- Compound gear in a mini servo: takes 51 N at its input teeth and passes 90 N to the output wheel at stall, in both directions.
- Datum: its pin's axis; z 0 is the lowest level it may reach, 0.05 mm above another gear.
- Pin: Ø1.5, fixed, greased. Speed 245 rpm.
- Output wheel: 20 teeth, module 0.6, 25°, 9.0 mm away, top at z 3.9; ratio 2 : 1.
- Driving pinion: 10 teeth, module 0.35, 25°, 7.25 mm away on the opposite side, z 4.2–7.65; ratio 3.2 : 1. A cone at its foot rises to z 4.2.
- A fixed boss, Ø4, holds the pin's upper end and reaches down to z 6.65. The ceiling round it is at z 7.85.
- Humid air, no water.
- Quantity: 20,000 a year.

I estimate up to 87 MPa at the tooth roots, to be tested. That rules out acetal, so the gear is glass-filled nylon. It is moulded with wheel, pinion and bore in one plate, so that they run true.

The pinion points down beside the output wheel. The 32-tooth wheel lies above it, 0.3 mm clear, and is 3.5 mm thick. Its top is hollowed to 4.6 mm round the fixed boss. The pin's support can then reach into the wheel, close to the load, and the bore is still 6.6 mm long.

The bore is 1.52 mm, for 0.02 mm of play. The wheel's lower rim is bevelled by 0.3 mm to clear the cone on the driving pinion. Three pin gates end in dimples 0.2 mm deep, so their scars can't touch the ceiling.

The model, in CadQuery:

```python
"""Third gear. The wheel lies on top, hollowed for the cover's boss, and the pinion points down; z = 0 is the pinion's end."""

from math import acos, cos, pi, radians, sin, tan
import cadquery as cq


class Mesh:
    def __init__(self, module, pinion, wheel, centres, face, shift, thicker, backlash):
        self.module, self.pinion, self.wheel, self.centres = module, pinion, wheel, centres
        self.face, self.shift, self.thicker, self.backlash = face, shift, thicker, backlash


DECK_Z = 13.9
LEAD_IN, SMALL_LEAD_IN, TOOTH_BREAK = 0.3, 0.15, 0.1
END_PLAY = 0.05
PIN_CENTRES, OUTPUT_CENTRES = 7.25, 9
MESH_1 = Mesh(0.3, 7, 42, PIN_CENTRES, 0.9, 0.35, 0.15, 0.04)  # 4.3 N at stall
MESH_2 = Mesh(0.35, 8, 34, PIN_CENTRES, 1.8, 0.4, 0.15, 0.04)  # 17 N
MESH_3 = Mesh(0.35, 10, 32, PIN_CENTRES, 3.5, 0.15, -0.05, 0.03)  # 51 N
MESH_4 = Mesh(0.6, 10, 20, OUTPUT_CENTRES, 3.9, 0.2, -0.05, 0.03)  # 90 N
PRESSURE_ANGLE = 25
ADDENDUM = 0.95
DEDENDUM = 1.15
GEAR_GAP = 0.3
HUB_D, HUB_H = 3, 0.1  # thrust faces of the compound gears
GATE_ROOM, DIMPLE_D, GATES, GATE_CIRCLE_R = 0.2, 1.2, 3, 4  # gate scars lie this far behind a gear's face
MIDDLE_PIN_D = 1.5
PIN_PLAY = 0.02
MIDDLE_BOSS_D = 4
BOSS_REACH = 1.2
GUSSET_L, GUSSET_H = 0.8, 0.3  # the stem ends in a cone that backs the pinion's teeth, and the third wheel is bevelled to match
WHEEL_1_Z = DECK_Z + END_PLAY + HUB_H
WHEEL_2_Z = WHEEL_1_Z + MESH_1.face + GEAR_GAP
PINION_4_Z = WHEEL_2_Z + MESH_2.face + GEAR_GAP
WHEEL_3_Z = PINION_4_Z + MESH_4.face + GEAR_GAP
SEAT_Z = WHEEL_3_Z + MESH_3.face + GEAR_GAP / 2  # underside of the top cover's bearing housing and end boss
MIDDLE_SEAT_Z = SEAT_Z - BOSS_REACH


def half_section(*points):
    """Radius and height of a round feature about the upright axis."""
    return cq.Workplane("XZ").polyline(points).close()


def edge_break(d, z, size):
    """Half section that chamfers a round end: a top end if size is positive, else a bottom end."""
    return half_section((d / 2 - abs(size), z), (d / 2 + abs(size), z), (d / 2 + abs(size), z - 2 * size))


def polar(radius, angle):
    return radius * cos(angle), radius * sin(angle)


def teeth(z, mesh, count, shift, thicker, first):
    """Involute teeth; the first points at the angle first. Each root is one round, tangent to both flanks, and clears the mating tips."""
    module, pressure, step = mesh.module, radians(PRESSURE_ANGLE), 2 * pi / count
    pitch = module * count / 2
    base, tip, root = pitch * cos(pressure), pitch + module * (ADDENDUM + shift), pitch - module * (DEDENDUM - shift)
    involute = lambda angle: tan(angle) - angle
    slant = lambda r: acos(min(1, base / r))
    half = lambda r: (pi / 2 + 2 * shift * tan(pressure) + thicker - mesh.backlash / module / 2) / count + involute(pressure) - involute(slant(r))

    def bottom(r):
        """The radius that the round reaches if it leaves the flanks at r."""
        gap = step / 2 - half(r)
        return r * (cos(gap) - sin(gap) * tan(pi / 4 - (gap + slant(r)) / 2))

    foot = min((root + module * k / 100 for k in range(100)), key=lambda r: abs(bottom(r) - root))
    flank = [foot + (tip - foot) * (k / 5) ** 1.5 for k in range(6)]
    sketch = cq.Workplane("XY", origin=(0, 0, z)).moveTo(*polar(foot, radians(first) - half(foot)))
    for k in range(count):
        at = radians(first) + k * step
        sketch = (
            sketch.spline([polar(r, at - half(r)) for r in flank[1:]], includeCurrent=True)
            .lineTo(*polar(tip, at + half(tip)))
            .spline([polar(r, at + half(r)) for r in flank[-2::-1]], includeCurrent=True)
            .threePointArc(polar(root, at + step / 2), polar(foot, at + step - half(foot)))
        )
    return sketch.close()


def wheel_shift(mesh):
    return mesh.centres / mesh.module - (mesh.pinion + mesh.wheel) / 2 - mesh.shift


def pinion(z, mesh, toward):
    """A mesh's pinion, with a tooth toward its wheel."""
    return teeth(z, mesh, mesh.pinion, mesh.shift, mesh.thicker, toward)


def wheel(z, mesh, toward):
    """A mesh's wheel, with a gap toward its pinion."""
    return teeth(z, mesh, mesh.wheel, wheel_shift(mesh), -mesh.thicker, toward + 180 / mesh.wheel)


def pinion_tip_d(mesh):
    return mesh.module * (mesh.pinion + 2 * (ADDENDUM + mesh.shift))


def wheel_tip_d(mesh):
    return mesh.module * (mesh.wheel + 2 * (ADDENDUM + wheel_shift(mesh)))


def running_bore(pin_d, bottom, top):
    """Half section of a compound gear's bore, with a lead-in at both ends."""
    r, c = (pin_d + PIN_PLAY) / 2, TOOTH_BREAK
    return half_section((0, bottom), (r + c, bottom), (r, bottom + c), (r, top - c), (r + c, top), (0, top))


def gate_dimples(z):
    """Three dimples in a wheel's face, which hide the scars of its pin gates."""
    return (
        cq.Workplane("XY", origin=(0, 0, z))
        .polarArray(GATE_CIRCLE_R, 0, 360, GATES)
        .circle(DIMPLE_D / 2)
        .extrude(GATE_ROOM, both=True)
    )


wheel_z, top = WHEEL_3_Z - PINION_4_Z, MIDDLE_SEAT_Z - END_PLAY - PINION_4_Z
face, tip, hollow_r = wheel_z + MESH_3.face, wheel_tip_d(MESH_3) / 2, MIDDLE_BOSS_D / 2 + GEAR_GAP

bevel = half_section((tip - GUSSET_L, wheel_z), (tip + GUSSET_L, wheel_z), (tip + GUSSET_L, wheel_z + 2 * GUSSET_H))
hollow = half_section(
    (0, top), (HUB_D / 2, top), (HUB_D / 2, top - HUB_H), (hollow_r, top - HUB_H), (hollow_r + LEAD_IN, face), (0, face)
)

result = (
    pinion(0, MESH_4, 90)
    .extrude(wheel_z)
    .cut(edge_break(pinion_tip_d(MESH_4), 0, -SMALL_LEAD_IN).revolve())
    .union(wheel(wheel_z, MESH_3, -90).extrude(MESH_3.face))
    .cut(bevel.revolve())
    .cut(hollow.revolve())
    .cut(running_bore(MIDDLE_PIN_D, 0, top).revolve())
    .cut(gate_dimples(face))
)
```
